On the left flank of a toy hand's palm stands a pedestal for a swinging thumb. Right-handed kits leave it empty, but a left-handed edition must be able to use it as it is. From the swing axis, 21 mm above the palm's floor: the palm's side wall, 1.5 mm thick, has its outer face about 7.7 mm inboard and has two slots 40 mm apart, open from above in the lower shell and from below in the upper one, where they end 25 mm above the floor. In right-handed kits a tab of the upper shell reaches out between the slots, from 16.8 mm behind their middle to 13.9 mm ahead of it. The thumb's base is 33.9 mm long and must slide 1.4 mm forward to turn; its rear face has grooves every 45 degrees. It turns on a 3 mm shoulder screw, 44 mm long, with a 5.5 mm head, a spring under the head and an M2.5 nut. A full pull presses it rearward with 66 N and tips it outward with about 1.2 N m. Yearly need: 50,000.

Tipping is the main load, so the mount hangs in the wall by two T-shaped keys 25 mm high. A heel at each foot bears on the wall, and the upper shell hooks behind the heads. Over some 22 mm of height, 1.2 N m makes about 55 N, shared by both keys.

It is an ABS injection moulding with 1.5 mm walls, cored from below. Its two cheeks stand 35.4 mm apart at the axis, which leaves the base its 1.4 mm of travel. A ridge 1.3 mm high on the rear cheek enters the base's grooves, so the travel just frees it. The pull presses the base onto this ridge. In right-handed kits, though, the ridge's crest lies 16.8 mm behind the slots' middle, just where the upper shell's tab ends, so the two would touch. The shell's designer is asked to end the tab 0.2 mm sooner, 16.6 mm behind the middle.

Side cores form the bores: 5.55 mm in front for the screw's head and spring, and 3.05 mm behind, with a hexagonal pocket that keeps the nut from turning. Bosses 8.6 mm wide surround both. Run on solid to the cheeks' tops, they would be 5 to 6 mm thick above the bores, over three times the walls: they would sink and slow the moulding. So each has a pocket from above. It leaves 1.5 to 1.6 mm to the boss's sides and, in front, over the bore; behind, it leaves as much over the nut's pocket, which rises 1.1 mm higher than the bore there. The pad at the foot of the outer wall, 5.4 mm high, would make about 4 mm with the wall if it were solid too: it is cored from below, into the mount's hollow, to about 1.5 mm. The upper shell with its tab isn't in the model below.

The model, in build123d:

```python
"""Mount left. It is drawn for the right side, with x outward, and mirrored at the end.

The origin lies on the palm's floor, 21 mm under the swing axis and midway between the keys; y runs forward along the axis, z up.
"""

import math
from build123d import *

DRAFT = 0.6
PALM_WALL = 1.5  # the palm's lower shell (the frame) and its upper one (the cover)
PLAY, SNUG = 0.2, 0.05  # clearances of what runs, and of what is only trapped
COVER_Z = 31
SWING_Z = 21
MOUNT_INNER, FRONT_CHEEK, REAR_CHEEK, MOUNT_WALL, MOUNT_FLOOR = -7.3, 17.3, -18.1, 1.5, 7  # the cheeks' faces at the height of the axis
MOUNT_PLAN = [(MOUNT_INNER, 26), (15.5, 25.6), (17, 23.6), (15.7, 16.7), (11.3, -15), (10.3, -19.4), (7, -20.4), (5.6, -27.6), (-4.6, -27.8), (MOUNT_INNER, -23.4)]
MOUNT_SIDE = [(30, -4), (30, 22.5), (21.7, 30.6), (FRONT_CHEEK + 0.12, 27.6), (FRONT_CHEEK - 0.09, MOUNT_FLOOR), (REAR_CHEEK + 0.14, MOUNT_FLOOR), (REAR_CHEEK - 0.09, 30), (-26, 25.6), (-30, 14), (-30, -4)]
MOUNT_PAD = [(12, 6), (16.4, 6), (16.1, 1), (14.8, -8), (13.8, -12.2), (10, -12)], 5.4
PAD_ROOM = [(8, 6), *MOUNT_PAD[0][1:-1], (8, -11.9)]  # the pad's outline, run on into the mount's hollow
KEY_Y, KEY_WEB, KEY_HEAD = 20, 2.2, (1.8, 6)
KEY_TOP, KEY_HEEL = 25, (0.3, 5)  # a key ends just under the top of its slot in the cover; the heel at its foot bears on the frame's wall: how far proud, how high
AXLE = 3
AXLE_HEAD = (5.5, 2.5)
AXLE_BOSS = 8.6
BOSS_POCKETS = [(19, 24, 25.4), (-24.5, -19.7, 25.2)]  # over the front bore, and over the nut's pocket: y from, to, and z of the floor
NUT_AF = 5
NUT_SEAT = -21
DETENT_HIGH, DETENT_TIP, DETENT_FLANK, DETENT_R = 1.3, 1, 22, (3.2, 6.8)  # the flanks' angle to the axis; the radii between which they bear
SIDE, PLAN, END = Plane.YZ, Plane.XY, Plane.XZ  # for outlines in (y, z), (x, y) and (x, z); END's normal is -y
FAR = 30  # past either end of the mount


def slope(angle):
    return math.tan(math.radians(angle))


def moved(point, y=0.0, z=0.0):
    return point[0] + y, point[1] + z


def box(u0, u1, v0, v1):
    return [(u0, v0), (u1, v0), (u1, v1), (u0, v1)]


def both(half):
    """A whole outline from its right half."""
    return half + [(-p[0], *p[1:]) for p in half[::-1] if p[0]]


def grown(points, by):
    """The outline with every side moved outward. A third number on a corner is its radius."""
    corners = [Vector(*p[:2]) for p in points]
    turn = math.copysign(1, sum(a.cross(b).Z for a, b in zip(corners, corners[1:] + corners[:1])))
    out = []
    for k, corner in enumerate(corners):
        into, onward = (corner - corners[k - 1]).normalized(), (corners[(k + 1) % len(corners)] - corner).normalized()
        new = corner + Vector(into.Y + onward.Y, -into.X - onward.X) * (turn * by / (1 + into.dot(onward)))
        radius = [max(r + by * turn * math.copysign(1, into.cross(onward).Z), 0.2) for r in points[k][2:]]
        out.append((new.X, new.Y, *radius))
    return out


def outline(plane, points):
    with BuildSketch(plane) as sketch:
        Polygon(*[p[:2] for p in points], align=None)
        for u, v, radius in (p for p in points if len(p) > 2):
            fillet(sketch.vertices().sort_by_distance((u, v, 0))[0], radius)
    return sketch.sketch.face()


def disc(plane, at, d):
    with BuildSketch(plane) as sketch:
        with Locations(at):
            Circle(d / 2)
    return sketch.sketch.face()


def pad(plane, points, start, end, draft=DRAFT, mode=Mode.ADD):
    """An outline drawn out along the plane's normal. It narrows from start to end, or widens with a negative draft."""
    return loft([outline(plane.offset(start), points), outline(plane.offset(end), grown(points, -abs(end - start) * slope(draft)))], ruled=True, mode=mode)


def post(plane, at, d, start, end, draft=DRAFT, mode=Mode.ADD):
    """A round boss, peg or hole, drafted like a pad."""
    return loft([disc(plane.offset(start), at, d), disc(plane.offset(end), at, d - 2 * abs(end - start) * slope(draft))], ruled=True, mode=mode)


def handed(part, right):
    return part if right else mirror(part, Plane.YZ, mode=Mode.PRIVATE)


def mount_body(inset):
    with BuildPart() as body:
        pad(PLAN, grown(MOUNT_PLAN, -inset), -bool(inset), COVER_Z)
        pad(SIDE, grown(MOUNT_SIDE, -inset), -FAR, FAR, 0, Mode.INTERSECT)
    return body.part


def swing_holes(way):
    """The front cheek's (1) bore for the axle's head and spring; the rear cheek's (-1) for its shoulder, with the nut's pocket"""
    at = (0, SWING_Z)
    with BuildPart() as hole:
        if way > 0:
            post(END, at, AXLE_HEAD[0] + SNUG, 1 - FRONT_CHEEK, -2 * FAR, -0.5)
        else:
            post(END, at, AXLE + SNUG, -REAR_CHEEK - DETENT_HIGH - 1, 1 - NUT_SEAT, -0.5)
            pad(END, [moved(at, *tuple(Vector((NUT_AF + PLAY) / math.sqrt(3), 0).rotate(Axis.Z, 60 * k))[:2]) for k in range(6)], -NUT_SEAT, 2 * FAR, -0.5)
    return hole.part


def detent_section(face, play=0.0):
    """The ridge on the rear cheek, or with play a groove for it: across, and y."""
    tip = DETENT_TIP / 2 + play
    return both([(tip + (DETENT_HIGH + 0.5) * slope(DETENT_FLANK), face - 0.5), (tip, face + DETENT_HIGH)])


right = False

(head_t, head_w), (heel, heel_high) = KEY_HEAD, KEY_HEEL
neck = MOUNT_INNER - PALM_WALL - 0.7
with BuildPart() as cradle:
    add(mount_body(0))
    pad(PLAN, MOUNT_PAD[0], 0, MOUNT_PAD[1], 4)
    for y in (-KEY_Y, KEY_Y):  # keys that drop into the frame's wall; the cover's wall hooks behind their tops, so that the thumb can't tip the mount outward
        key = both([(KEY_WEB / 2, MOUNT_INNER + 1), (KEY_WEB / 2, neck), (head_w / 2, neck), (head_w / 2, neck - head_t)])
        pad(PLAN, [(x, y + across) for across, x in key], 0, KEY_TOP)
        pad(PLAN, box(MOUNT_INNER - heel, MOUNT_INNER + 1, y - head_w / 2, y + head_w / 2), 0, heel_high)
    bosses = [pad(PLAN, box(-AXLE_BOSS / 2, AXLE_BOSS / 2, way * 10, way * FAR), SWING_Z - AXLE_BOSS / 2, COVER_Z, -DRAFT, Mode.PRIVATE) for way in (-1, 1)]
    add(mount_body(MOUNT_WALL).cut(*bosses), mode=Mode.SUBTRACT)
    pad(PLAN, grown(PAD_ROOM, -MOUNT_WALL), -1, MOUNT_PAD[1] - MOUNT_WALL, 4, Mode.SUBTRACT)
    for y0, y1, floor in BOSS_POCKETS:  # from above, so that the bosses don't sink
        pad(PLAN, box(MOUNT_WALL - AXLE_BOSS / 2, AXLE_BOSS / 2 - MOUNT_WALL, y0, y1), floor, COVER_Z, -DRAFT, Mode.SUBTRACT)
    extrude(outline(PLAN.offset(MOUNT_FLOOR - 0.5), detent_section(REAR_CHEEK)), SWING_Z + DETENT_R[1] - MOUNT_FLOOR + 0.5, dir=(0, 0, 1))
    add([swing_holes(1), swing_holes(-1)], mode=Mode.SUBTRACT)

result = handed(cradle.part, right)
```
